Above two case lanes a paddle sweeps cases from one lane to the other. We need the beam that carries it. It runs between two trolleys whose inner faces are 904 mm apart; measure from mid-length and from the beam's axis.

- A chain pulls at 102 mm to one side of the middle, 52 mm above the axis.
- Two hangers for the paddle join the underside at ±420 mm.
- The paddle meets the cases, about 25 kg each, 317 mm below the axis.
- Each trolley has two rollers in its track: in the sweep one runs 105 mm ahead of the beam's axis, the other 15 mm behind it. Only the backs of the tracks, outside the trolleys, stop the beam from skewing.

The drive gives 456 N, and 820 N at peak if a case jams, at worst in line with one hanger. The beam reverses several times a minute for two shifts, so keep it light. One per machine, 12 a year.

The push is far below the beam, so the beam is twisted as well as bent. That calls for a closed section; an angle or channel of the same weight would wind up.

I use 38.1 mm square tube with a 3.18 mm wall, in S235. At the 820 N peak:

- Bending, with the case at the hanger farther from the chain: 820 N × 522 mm = 428 N m skews the beam, until the leading roller at that end and the trailing one at the other press on their tracks with 428 N m / 0.12 m = 3570 N. Next to the case that thrust is 105 mm off the axis, so the beam sees 375 N m, or 87 MPa, and 9 MPa more from the thrust itself.
- Twist: the chain pulls 52 mm above the axis and the cases push back 317 mm below it, so 820 N × 369 mm = 303 N m. The end next to the case takes about 270 N m of it, or 35 MPa in shear.

Together they come to about 113 MPa, under half the yield of S235, so the beam survives a jam. An ordinary sweep takes about 200 N, to slide a 25 kg case at a friction of 0.4 and start it at 4 m/s². That gives a quarter of these stresses, low enough for constant reversing. The beam weighs under 4 kg.

Flat sides help the joints: the hangers sit square on the underside, the chain's anchor on top, and the ends butt on the trolleys. The tube is simply sawn to 904 mm and needs no holes, because everything is welded to it.

The model, in build123d:

```python
"""Diverter beam."""

from types import SimpleNamespace as Sizes
from build123d import *

SQ38 = (38.1, 38.1, 3.18)
ROLLER_BAR = (19.05, 50.8)  # flat bar that takes the studs of track rollers
WHEEL = Sizes(d=50, w=24, gap=1.5, core=30, stud=16, stud_l=18, reach=34)  # reach: from the stud's shoulder to the back of its track
PORTAL_TRACK_HALF = 505


def tube(w, h, wall):
    with BuildSketch(mode=Mode.PRIVATE) as section:
        RectangleRounded(w, h, 2 * wall)
        RectangleRounded(w - 2 * wall, h - 2 * wall, wall, mode=Mode.SUBTRACT)
    return section.sketch


with BuildPart() as p:
    extrude(tube(*SQ38), PORTAL_TRACK_HALF - WHEEL.reach - ROLLER_BAR[0], both=True)

result = p.part
```
